A glove with electronics carries its battery across the underside of the wrist. This part holds the block against the wrist band.

- Battery: type 6LR61, 45 g, 46.4 to 48.5 mm long. Its section varies by make from 24.5 x 15.5 to 26.5 x 17.5 mm, with the larger side against the band.
- The band is 37 mm long in the direction of the forearm, and nearly flat underneath over 20 mm or more across the wrist.
- Signing shakes the block at up to 5 g.
- A separate strap closes both ends of the block, so only the middle has to be held here.
- The wearer slides the block in and out endways, without tools.
- Ten are needed a year.

Blocks differ by 2 mm in both directions, so a rigid holder would either rattle or jam. A strip of elastic fabric takes up the difference.

Its room is 24 x 15 mm with 3 mm corners, 73 mm round. The smallest block is 75 mm round and the largest 83, so the loop is stretched by 3 to 14% and always grips. The shaking load is only 0.045 x 49 = 2.2 N.

The loop is 24 mm wide, about half the block's length, and leaves 22 mm of the block bare, shared between its two ends, for the fingers. The elastic is 3 mm thick, which makes the loop 30 mm across, inside the band's 37 mm. The strip is cut to length and folded. Its two ends meet on the band side, 0.5 mm apart, and are sewn down there.

The part in FreeCAD (millimetres):

```python
"""Battery loop."""

import FreeCAD as App
import Part
from FreeCAD import Vector

LOOP_WIDTH, LOOP_THICK, LOOP_GAP = 24, 3, 0.5
LOOP_ROOM, LOOP_R = (24, 15), 3
room = LOOP_ROOM
width = LOOP_WIDTH
thick = LOOP_THICK
radius = LOOP_R
gap = LOOP_GAP


def rounded_block(y_size, z_size, r):
    """Block centred on the origin, with its edges along X rounded."""
    box = Part.makeBox(width, y_size, z_size, Vector(-width / 2, -y_size / 2, -z_size / 2))
    return box.makeFillet(r, [e for e in box.Edges if e.BoundBox.XLength > width / 2])


outer = rounded_block(*(size + 2 * thick for size in room), radius + thick)
inner = rounded_block(*room, radius)
slot = Part.makeBox(width, gap, room[1], Vector(-width / 2, -gap / 2, 0))

result = outer.cut(inner).cut(slot)
Part.show(result)
```
